Close the open side of a greased robot wrist housing against rain, 120 times a year. From the pitch axis (x forward, z up, mm) the housing's rim has corners at (44, 72), (-200, 72), (-200, 43), (-176, 23), (-120, 23), (-120, -32), (-10, -44) and (44, -44), rounded 3, 3, 6, 10, 8.5, 3, 60 and 43. It has M3 threads at (-194, 65), (-150, 28), (-100, 27), (-24, 66), (24, 66), (-52, 14), (-46, -33) and (39, 22). A bearing carrier with a 52 mm boss comes out on the axis; it has four M3 threads on a 68 mm circle at 45 degrees and must not turn. Two M6 screws at (-95, -12) and (-60, -12) clamp the boom's end through the cover, and an M12 x 1 plug closes an opening at (-170, 46).

Nothing here needs depth, so the cover is a flat plate, laser-cut from 6061-T6 and anodised. It follows the housing's rim, which gives a liquid gasket its full width and leaves no edge to catch.

I take 3 mm. That gives the M12 × 1 plug three turns of thread and lets M3 × 8 screws reach 5 mm into the housing.

The centre hole is 52.6 mm, 0.3 mm clear of the carrier's boss, so the cover does not fight the housing over where the bearing sits. Four more 3.4 mm holes screw the carrier to the cover, and the eight rim screws tie the cover to the housing. That chain keeps the carrier from turning. Rain can enter the gap round the boss, so liquid gasket also goes between the cover and the carrier's shoulder, all round the boss. The four carrier screws take a sealing thread lock, as their threads run through to the grease.

The two 6.6 mm holes let the M6 heads bear on the cover, so these screws also press it down.

The model, in OpenSCAD:

```openscad
// Wrist cover, drawn flat from the pitch axis: x is forward, y is the brief's z, and z = 0 lies on the housing.

$fn = 180;

TUBE_Z = -8;
WRIST_Z = 4;
COVER_T = 3;
WRIST_TOP = 72;
WRIST_NOSE = 44;
WRIST_REAR = -200;
WRIST_SEAT_X = -120;
WRIST_OUTLINE = [
    [WRIST_NOSE, WRIST_TOP, 3], [WRIST_REAR, WRIST_TOP, 3], [WRIST_REAR, 43, 6], [-176, 23, 10], [WRIST_SEAT_X, 23, 8.5],
    [WRIST_SEAT_X, -32, 3], [-10, -WRIST_NOSE, 60], [WRIST_NOSE, -WRIST_NOSE, 43]
];
COVER_SCREWS = [[-194, 65], [-150, 28], [-100, 27], [-24, 66], [24, 66], [-52, 14], [-46, -33], [39, 22]];
PLUG_SCREW_XS = [-95, -60];
SENSOR_D = 52;
CARRIER_PCD = 68;
COVER_PLUG = [-170, 46];
CLEAR_3 = 3.4;
CLEAR_6 = 6.6;

function polar(r, degrees) = r * [cos(degrees), sin(degrees)];

function circle_of(pcd, count, start = 0) =
    [for (k = [0 : count - 1]) polar(pcd / 2, start + 360 * k / count)];

function xy(c) = [c[0], c[1]];
function unit(v) = v / norm(v);

// The arc of radius r that rounds corner p between its neighbours a and b.
function corner_arc(a, p, b, r) =
    let (
        u = unit(a - p),
        v = unit(b - p),
        angle = acos(u * v),
        centre = p + unit(u + v) * r / sin(angle / 2),
        from = p + u * r / tan(angle / 2) - centre,
        start = atan2(from[1], from[0]),
        sweep = (180 - angle) * sign(cross(p - a, b - p)),
        steps = ceil($fn * abs(sweep) / 360)
    )
    [for (i = [0 : steps]) centre + polar(r, start + sweep * i / steps)];

// An outline through corners [x, y, radius].
module outline(corners) {
    n = len(corners);
    polygon([
        for (k = [0 : n - 1])
            each corner_arc(
                xy(corners[(k + n - 1) % n]),
                xy(corners[k]),
                xy(corners[(k + 1) % n]),
                corners[k][2]
            )
    ]);
}

module holes(points, d) {
    for (p = points)
        translate(p) circle(d = d);
}

CARRIER_SCREWS = circle_of(CARRIER_PCD, 4, 45);

module cover() {
    linear_extrude(COVER_T)
        difference() {
            outline(WRIST_OUTLINE);
            holes([[0, 0]], SENSOR_D + 0.6);
            holes(concat(COVER_SCREWS, CARRIER_SCREWS), CLEAR_3);
            holes([COVER_PLUG], 12);
            holes([for (x = PLUG_SCREW_XS) [x, TUBE_Z - WRIST_Z]], CLEAR_6);
        }
}

cover();
```
